A spring-loaded cage slides inside the latch bush of a rotor lid. Something has to close the bush from above, back up the spring and stop the cage. Measure from the ledge inside the bush.

- Bush: Ø12.5 recess from zero up to its top face at 2.3.
- Cage: Ø8.5 collar that must stop at zero; its Ø4.8 stem passes upward and slides 2 mm.
- Spring: Ø6.2 outside, upper end at 4.5, up to 8 N.
- Knob: Ø10 hub on the stem, underside at 5.5 when at rest. Fingers reach in under the knob's rim, so keep slim there.
- A hard tug on the knob brings 80 N against the stop.
- Fitted once, never opened; washed and autoclaved.
- 1,000 a year.

Three jobs fit in one turned piece: a wide foot to close the bush, and a slim tube on it for the spring. Stainless 303 is hard enough, since no balls run here.

The foot is Ø12.53, knurled and pressed into the recess until it meets the ledge. That puts its underside at zero, where it stops the cage's collar. It is 1.9 mm high and so ends 0.4 mm below the bush's top face.

The neck is Ø8. Its Ø6.4 well clears the spring by 0.1 mm a side and leaves 0.8 mm of wall. A 0.8 mm roof at 4.5 backs the spring, with a Ø5 hole for the stem. The top is at 5.3, 0.2 mm under the knob.

The 80 N tug tries to push the foot out of the bush, so it is the knurled press that needs testing; the slim tube above the foot carries only the spring's 8 N.

CAD program (CadQuery, mm):

```python
"""Latch neck. The ledge inside the bush is at z = 0.9 (NECK_FOOT); z = 0 is the underside of the bush's flange."""

import cadquery as cq

BREAK = 0.3
FLANGE_H = 3.2
NECK_FOOT_D = 12.5
NECK_SUNK = 0.4
NECK_D, NECK_TOP, NECK_R = 8, 6.2, 1.2
CAGE_TOP = -1.1
LIFT = 2
NECK_BORE, NECK_HOLE, NECK_ROOF = 6.4, 5, 0.8
LATCH_PRESS = 0.03
NECK_FOOT = CAGE_TOP + LIFT

FOOT_R, FOOT_TOP = (NECK_FOOT_D + LATCH_PRESS) / 2, FLANGE_H - NECK_SUNK

neck = (
    cq.Workplane("XZ")
    .moveTo(FOOT_R - BREAK / 2, NECK_FOOT)
    .lineTo(FOOT_R, NECK_FOOT + BREAK)
    .lineTo(FOOT_R, FOOT_TOP)
    .lineTo(NECK_D / 2 + NECK_R, FOOT_TOP)
    .tangentArcPoint((NECK_D / 2, FOOT_TOP + NECK_R), relative=False)
    .lineTo(NECK_D / 2, NECK_TOP - BREAK)
    .lineTo(NECK_D / 2 - BREAK, NECK_TOP)
    .lineTo(NECK_HOLE / 2, NECK_TOP)
    .lineTo(NECK_HOLE / 2, NECK_TOP - NECK_ROOF)
    .lineTo(NECK_BORE / 2, NECK_TOP - NECK_ROOF)
    .lineTo(NECK_BORE / 2, NECK_FOOT)
    .close()
    .revolve(360, (0, 0, 0), (0, 1, 0))
)

result = neck
```
